Please design the air piston for a tool changer's latch. It runs in a honed 125 mm steel bore at up to 7 bar, for two million strokes of 20 mm each way.

Take its front face as datum. At the start it rests there against a flat wall. A 29.9 mm rod bears on the middle of that face, and a hexagon 22 across flats clamps it from behind at -7; a 13.97 mm neck with its own O-ring passes through. The cylinder floor lies at -33.5, with a 30 mm boss standing up to -31, which the piston must clear at full stroke.

Six springs, 28 mm outside, stand at radius 38, every 60 degrees. They are 17 mm long at the start, and the wall takes in 7 mm of that. Drag should be low.

Aluminium keeps the moving mass down, and 7075-T6 is strong enough at 7 bar. The rim, both grooves and the bore are turned in one chucking, so they run true to each other. The spring pockets are milled and the whole is hard anodised.

It is 13 mm thick, which leaves 0.5 mm above the cylinder floor at full stroke. The back is recessed 34 mm wide down to the 7 mm clamped web, so the boss can enter.

At 124.6 mm the aluminium stays 0.2 mm off the bore; a PTFE wear ring in the front groove does the guiding. The seal groove's floor is 119.7, which squeezes a 3 mm O-ring by 12 %, for low drag.

The spring pockets are 29 mm wide and 10 deep and leave 3 mm of floor: about 12 MPa under pressure. In front, a pad 96 mm wide stands 0.5 proud and lands on the wall, so the piston does not bend when it stops.

CAD program (build123d, mm):

```python
"""Piston."""

import math
from build123d import *

LEAD = 0.5  # lead-in chamfer of seats and spigots
SEAL_LEAD = 1.5  # length of the 30 degree lead-in that a seal passes
SEAL_RISE = SEAL_LEAD * math.tan(math.radians(30))
BORE_D = 125
PISTON_T = 13
PISTON_WEB = 7
PISTON_D, PISTON_PAD_D, PISTON_RELIEF = 124.6, 96, 0.5  # the wide pad lands on the flat wall, so that the piston does not bend there
PISTON_RECESS_D, PISTON_ROOT = 34, 2
WEAR_RING_T = 1.5
WEAR_GROOVE_W = 4.15
WEAR_RING_AT = -4
SPRING_R, SPRING_ANGLES = 38, [60 * k for k in range(6)]
SPRING_POCKET_D, SPRING_POCKET_ROOT = 29, 1
SPRING_IN_PISTON = 10
PISTON_GROOVE = (119.7, 4, -9.5)
NECK_D = 14


def polar(r, angle):
    return r * math.cos(math.radians(angle)), r * math.sin(math.radians(angle))


def circle_of(r, angles, z=0):
    return [Pos(*polar(r, a), z) for a in angles]


def half_section(*corners):
    """The half section of a turned piece, from corners (diameter, z) or (diameter, z, radius)."""
    with BuildSketch(Plane.XZ) as section:
        Polygon(*[(c[0] / 2, c[1]) for c in corners], align=None)
        for d, z, radius in (c for c in corners if len(c) == 3):
            fillet(section.vertices().sort_by_distance((d / 2, z))[0], radius)
    return section.sketch


def groove(d, floor_d, width, middle):
    """The four corners of a groove in diameter d, toward -z."""
    return [(d, middle + width / 2), (floor_d, middle + width / 2), (floor_d, middle - width / 2), (d, middle - width / 2)]


def spring_pocket(depth):
    with BuildPart() as pocket:
        revolve(half_section((0, 0), (SPRING_POCKET_D + 2 * LEAD, 0), (SPRING_POCKET_D, -LEAD), (SPRING_POCKET_D, -depth, SPRING_POCKET_ROOT), (0, -depth)), Axis.Z)
    return pocket.part


with BuildPart() as piston:
    revolve(half_section(
        (NECK_D + 2 * LEAD, 0), (PISTON_PAD_D, 0), (PISTON_PAD_D, -PISTON_RELIEF), (PISTON_D - 2 * LEAD, -PISTON_RELIEF), (PISTON_D, -PISTON_RELIEF - LEAD),
        *groove(PISTON_D, BORE_D - 2 * WEAR_RING_T, WEAR_GROOVE_W, WEAR_RING_AT), *groove(PISTON_D, *PISTON_GROOVE),
        (PISTON_D, -PISTON_T + LEAD), (PISTON_D - 2 * LEAD, -PISTON_T), (PISTON_RECESS_D, -PISTON_T), (PISTON_RECESS_D, -PISTON_WEB, PISTON_ROOT),
        (NECK_D + 2 * SEAL_RISE, -PISTON_WEB), (NECK_D, SEAL_LEAD - PISTON_WEB), (NECK_D, -LEAD)), Axis.Z)
    pocket = spring_pocket(SPRING_IN_PISTON)
    with Locations(circle_of(SPRING_R, SPRING_ANGLES)):
        add(pocket, mode=Mode.SUBTRACT)

result = piston.part
```
